A cover for the gearbox that drives a vacuum robot's roller.

- **Datum:** the roller's axis; x forward, y up, z outward.
- **Case:** its rim at z = 8 is a band round three circles: radius 16.2 at (0, 0), 17.5 at (0, 19) and 14 at (6.6, 37). A lip 0.9 mm high stands 1.1 mm inside its edge.
- **Drive gear:** PA6, at (0, 0). Its outer end has a 4.15 mm bore from z = 8 to 3.8 that needs support; a ball bearing holds the inner end.
- **Middle gear:** turns on a 3 mm steel pin at (0, 19) that ends at z = 14.4. The gear's top is at z = 13.
- **Motor shaft:** ends at z = 13.3.
- **Screws:** 2.9 mm, at (19.6, −2.2), (−19.6, 3.5) and (−14, 37).
- **Room:** a wall at z = 16.2, and a 24.4 mm motor at (31.2, 13.8). The gearbox dips through the chassis's floor, which lies from y = −10.2 to −8.2; the opening ends at z = 15.8 and x = ±14.4.
- **Load:** 0.25 N m at the roller when hair jams it, 1,230 rpm otherwise. Greased; dust outside.
- 100,000 a year.

This cover is also a bearing: the drive gear's outer end runs on it. Acetal slides well on PA6, so a moulded stub takes the place of a second ball bearing.

- **Stub:** about 4 mm across, it hangs from the roof to z = 4 and fills the gear's bore over 4 mm. In a jam, 0.25 N m at the gear's 13 mm pitch radius makes about 20 N, most of it on the stub. At its root that gives some 20 MPa. A sharp corner there would more than double the stress, to over 40 MPa: too near acetal's 65 for a load that comes with every jam. So the corner has a radius of 0.8 mm, which keeps the peak to about 30 MPa and stays clear of the middle gear.
- **Core hole:** 1.8 mm from outside, into the stub's thick root, to limit sinking.
- **Pin:** a 3.05 mm blind hole, 1.4 mm deep, steadies the middle gear's pin. The boss round it ends 0.2 mm above the gear.
- **Shell:** 1.8 mm walls, with the roof's inside at z = 13.7, clear of the shaft. The outer face at 15.5 leaves 0.7 mm to the wall and 0.3 mm to the edge of the floor's opening.
- **Seam:** a 1 mm step laps the case's lip and keeps grease in. Three ears, 2 mm thick, take the screws.

The part in build123d (millimetres):

```python
"""Roller gear cover."""

import math
from build123d import *

WALL = 2.0
DRAFT = 1.0
RIB_DRAFT = 0.6
ROOT, SMALL_ROOT = WALL / 2, 0.8  # radii in the corners between walls, and at thin walls and bosses
CLEAR = 3.2
PINION = 12
ROLLER_SEAM = 8
ROLLER_BOX_W = 15.5
FIRST_MODULE, FIRST_TEETH, SECOND_MODULE, SECOND_TEETH, MOTOR_LEAN = 0.8, 36, 1.0, 26, 20
MIDDLE_AT = (0, SECOND_MODULE * (PINION + SECOND_TEETH) / 2)
FIRST_PITCH = FIRST_MODULE * (PINION + FIRST_TEETH) / 2
ROLLER_MOTOR_AT = (FIRST_PITCH * math.sin(math.radians(MOTOR_LEAN)), MIDDLE_AT[1] + FIRST_PITCH * math.cos(math.radians(MOTOR_LEAN)))
ROLLER_BOX_SCREWS = [(19.6, -2.2), (-19.6, 3.5)]
ROLLER_LID_SCREW = (-14, 37)
ADD = Mode.ADD
CUT = Mode.SUBTRACT


def discs(d, places=((0, 0),)):
    with BuildSketch() as sketch:
        with Locations(*places):
            Circle(d / 2)
    return sketch.sketch


def poly(points, r=0.0):
    with BuildSketch() as sketch:
        with BuildLine():
            Polyline(*points, close=True)
        make_face()
        if r:
            fillet(sketch.vertices(), r)
    return sketch.sketch


def shape(*steps):
    """Sketches combined in turn; a step is a sketch, or a sketch and its mode."""
    with BuildSketch() as sketch:
        for step in steps:
            add(step[0], mode=step[1]) if isinstance(step, tuple) else add(step)
    return sketch.sketch


def hull(*circles):
    """A band round circles (centre, radius) that are listed anticlockwise."""
    on = lambda circle, angle: (circle[0][0] + circle[1] * math.cos(angle), circle[0][1] + circle[1] * math.sin(angle))
    runs = list(zip(circles, circles[1:] + circles[:1]))
    normals = [math.atan2(b[0][1] - a[0][1], b[0][0] - a[0][0]) - math.acos((a[1] - b[1]) / math.dist(a[0], b[0])) for a, b in runs]
    with BuildSketch() as sketch:
        with BuildLine():
            for k, (a, b) in enumerate(runs):
                start, sweep = normals[k - 1], (normals[k] - normals[k - 1]) % (2 * math.pi)
                ThreePointArc(on(a, start), on(a, start + sweep / 2), on(a, start + sweep))
                Line(on(a, normals[k]), on(b, normals[k]))
        make_face()
    return sketch.sketch


def prism(sketch, z0, z1, taper=RIB_DRAFT, on=Plane.XY):
    """The sketch extruded from z0 to z1 of that plane, with its sides drafted inward on the way."""
    solids = []
    for face in sketch.faces():
        solid = Solid.extrude(face.moved(Pos(0, 0, z0)), (0, 0, z1 - z0))
        if taper:
            sides = [side for side in solid.faces() if abs(side.normal_at().Z) < 0.5]
            solid = solid.draft(sides, Plane((0, 0, z0), z_dir=(0, 0, z1 - z0)), taper)
        solids.append(solid.moved(on.location))
    return solids


def pad(sketch, z0, z1, taper=RIB_DRAFT, mode=ADD, on=Plane.XY, twin=False):
    """A drafted extrusion; twin repeats it mirrored in the YZ plane."""
    solids = prism(sketch, z0, z1, taper, on)
    add(solids + [solid.mirror(Plane.YZ) for solid in solids if twin], mode=mode)


def pocket(sketch, z0, z1, taper=RIB_DRAFT, on=Plane.XY, twin=False):
    pad(sketch, z0, z1, taper, CUT, on, twin)


def holes(d, places, z0, z1, on=Plane.XY):
    pad(discs(d, places), z0, z1, 0, CUT, on)


def turned(profile, at=((0, 0),), mode=ADD):
    """A profile of (radius, z) revolved about an axis along z at each place."""
    solid = Solid.revolve(Plane.XZ * poly(profile).face(), 360, Axis.Z).rotate(Axis.Z, 90)
    add([solid.moved(Pos(*place)) for place in at], mode=mode)


def rounded(sketch, z0, z1, taper=RIB_DRAFT, radius=ROOT):
    """A drafted extrusion with round edges, but for those at z0; as a cutter, it leaves a pocket without sharp corners."""
    with BuildPart(mode=Mode.PRIVATE) as body:
        pad(sketch, z0, z1, taper)
        blend(body, radius, radius, z0)
    return body.part


def corners(part, inside=True):
    """The sharp inside edges of a part, or its outside edges."""
    normals = {}
    for face in part.faces():
        for edge in face.edges():
            normals.setdefault(edge, []).append(face.normal_at(edge @ 0.5))
    return ShapeList(edge for edge, (first, *others) in normals.items() if others and first.cross(others[0]).dot(edge % 0.5) * (-1 if inside else 1) > 0.3)


def level(z):
    """Picks the edges that lie at that height."""
    return lambda edge: all(abs((edge @ share).Z - z) < 0.01 for share in (0, 0.4, 1))


def blend(part, inside=0.0, outside=0.0, rim=None):
    """Rounds the inside corners of a body and then its outside corners, but for those of its open rim."""
    for radius, hollow in ((inside, True), (outside, False)):
        edges = corners(part, hollow).filter_by(level(rim), reverse=True) if rim else corners(part, hollow)
        if radius and edges:
            fillet(edges, radius)


def roller_box_outline(more=0.0):
    return hull(((0, 0), 16.2 + more), (ROLLER_MOTOR_AT, 14 + more), (MIDDLE_AT, 17.5 + more))


def roller_box_ears(r):
    return shape(*(hull(((x, y), r), ((0.7 * x, y), r + 0.1)) for x, y in ROLLER_BOX_SCREWS + [ROLLER_LID_SCREW]))


roof, screws = ROLLER_BOX_W - 1.8, ROLLER_BOX_SCREWS + [ROLLER_LID_SCREW]
with BuildPart() as part:
    pad(roller_box_outline(), ROLLER_SEAM, ROLLER_BOX_W, DRAFT)
    pad(roller_box_ears(3.2), ROLLER_SEAM, ROLLER_SEAM + WALL, 0)
    add(rounded(roller_box_outline(-1.8), ROLLER_SEAM, roof, DRAFT, SMALL_ROOT), mode=CUT)
    pocket(roller_box_outline(-1), ROLLER_SEAM, ROLLER_SEAM + 1, 0)
    turned([(0, roof), (2.1, roof), (1.95, 4.4), (1.6, 4), (0, 4)])  # outer journal of the drive gear
    fillet(corners(part).filter_by(level(roof)), SMALL_ROOT)  # at the journal's root, which a jam bends
    pocket(discs(1.8), ROLLER_BOX_W, 10, DRAFT)
    pad(discs(6.2, [MIDDLE_AT]), roof, roof - 0.5, 0)
    holes(3.05, [MIDDLE_AT], roof - 0.5, ROLLER_BOX_W - 0.9)
    holes(CLEAR, screws, ROLLER_SEAM, ROLLER_SEAM + WALL)

result = part.part
```
